Design the side wall of a small walking robot's torso. Children press the torso together without glue. We need 20,000 a year, for dry rooms.

Datum: the motor shaft's axis, square to the wall; x rearward, z up, in mm.

- Chest and back plates: inner faces at x = -14.75 and +14.75, both 3 thick. The chest has slots 20 high at z 4.7 and 5.5 high at z 55.5. The back leaves the wall's edge free from z 46 to 83.7.
- Three cross plates: tabs 7.58 x 3 at x 0, z -16.5, 36.3 and 95.3.
- Shoulder bar: 5.6 wide, 3 high, passing through at x 0, z 82.5.
- Three ribs: tabs 3.48 x 3 at x 6.9, z 36.3, 41.9 and 47.5.
- A 14 mm crank hub turns within the wall at the datum.
- The gearbox's 4 mm peg enters at x 0, z 11.

Keep between z -24 and 104. Lifting the robot by its head puts 5 N upward on the bar's seat.

Every neighbour meets this wall at an edge or through an opening, so a flat plate does the whole job. I laser-cut it from 3 mm birch plywood, which gives square slot corners without tooling.

The plate is 29.5 mm wide, to fill the space between chest and back, and 119 mm tall. Its tabs are 0.08 mm wider than the openings they enter, so they hold without glue. The slots for cross plates and ribs are 3.1 mm high, because those tabs grip by their width. The shoulder bar's slot is 0.08 mm narrower than the bar. A 5 N lift on it gives only 5/(5.5 x 3) = 0.3 MPa.

The hub gets a 14.6 mm hole, 0.3 mm clear all round, and the gearbox peg a 5 mm hole. The wood between these two holes is only 1.2 mm wide, which is acceptable because the peg carries nothing. A chevron is cut out below the shoulder.

The model, in CadQuery:

```python
"""Torso side, drawn flat: X points rearward, Y is the brief's z, and the origin is on the motor shaft's axis, halfway through the sheet."""

import cadquery as cq

T = 3  # birch plywood, sanded to within 0.05; each batch is gauged and T set to it, so that slots and stacks follow the sheet
GRIP = 0.08  # a pressed tab is so much wider than its slot; both are cut edges, so only the kerf bears on it
SLOT = T + 0.1  # across a tab's thickness, which needn't grip
LEAD_IN = 0.3  # chamfer on each tab
TAB = 7.5  # width of the cross plates' slots; their tabs are wider by GRIP
SHOULDER_Z = 82.5
TORSO_D = 35.5
TORSO_BOTTOM = -20
TORSO_TOP = 99
ROOM_D = TORSO_D - 2 * T
DECK_Z, FLOOR_Z = 95.3, -16.5
CHEST_TABS = ((4.7, 20), (55.5, 5.5))  # height, width
PEG_HOLE_D = 5  # clears the gearbox's locating peg
CHEVRON = ((0, 0), (-4.7, -10), (-4.7, -15), (0, -5.8), (4.7, -15), (4.7, -10))  # from its apex
SIDE_CHEVRON_Z = 68.3
COLLAR_Z = 83.7  # from here up the back covers the sides' edges
WING_TOP = 46
RIB_Z = (47.5, 41.9, 36.3)
RIB_TAB, RIB_TAB_X = 3.4, 6.9
CRADLE_Z = RIB_Z[-1]
BAR_SEAT_W = 5.6
HUB_HOLE_D = 14.6
LOCATOR_X = 11


def tab(width, length=T):
    """A tab from the origin toward +X, tight in a slot of that width."""
    half = (width + GRIP) / 2
    side = [(0, -half), (length - LEAD_IN, -half), (length, LEAD_IN - half)]
    outline = side + [(x, -y) for x, y in reversed(side)]
    return cq.Workplane("XY").polyline(outline).close().extrude(T / 2, both=True)


side = (
    cq.Workplane("XY")
    .box(ROOM_D, TORSO_TOP - TORSO_BOTTOM, T)
    .translate((0, (TORSO_TOP + TORSO_BOTTOM) / 2, 0))
)
for z, width in CHEST_TABS:
    side = side.union(
        tab(width).rotate((0, 0, 0), (0, 0, 1), 180).translate((-ROOM_D / 2, z, 0))
    )
side = side.union(
    tab(COLLAR_Z - WING_TOP).translate((ROOM_D / 2, (COLLAR_Z + WING_TOP) / 2, 0))
)

openings = (
    cq.Workplane("XY")
    .polyline([(x, SIDE_CHEVRON_Z + y) for x, y in CHEVRON])
    .close()
    .pushPoints([(0, DECK_Z), (0, CRADLE_Z), (0, FLOOR_Z)])
    .rect(TAB, SLOT)
    .pushPoints([(RIB_TAB_X, z) for z in RIB_Z])
    .rect(RIB_TAB, SLOT)
    .pushPoints([(0, SHOULDER_Z)])
    .rect(BAR_SEAT_W - GRIP, SLOT)
    .pushPoints([(0, LOCATOR_X)])
    .circle(PEG_HOLE_D / 2)
    .pushPoints([(0, 0)])
    .circle(HUB_HOLE_D / 2)
    .extrude(T, both=True)
)

result = side.cut(openings)
```
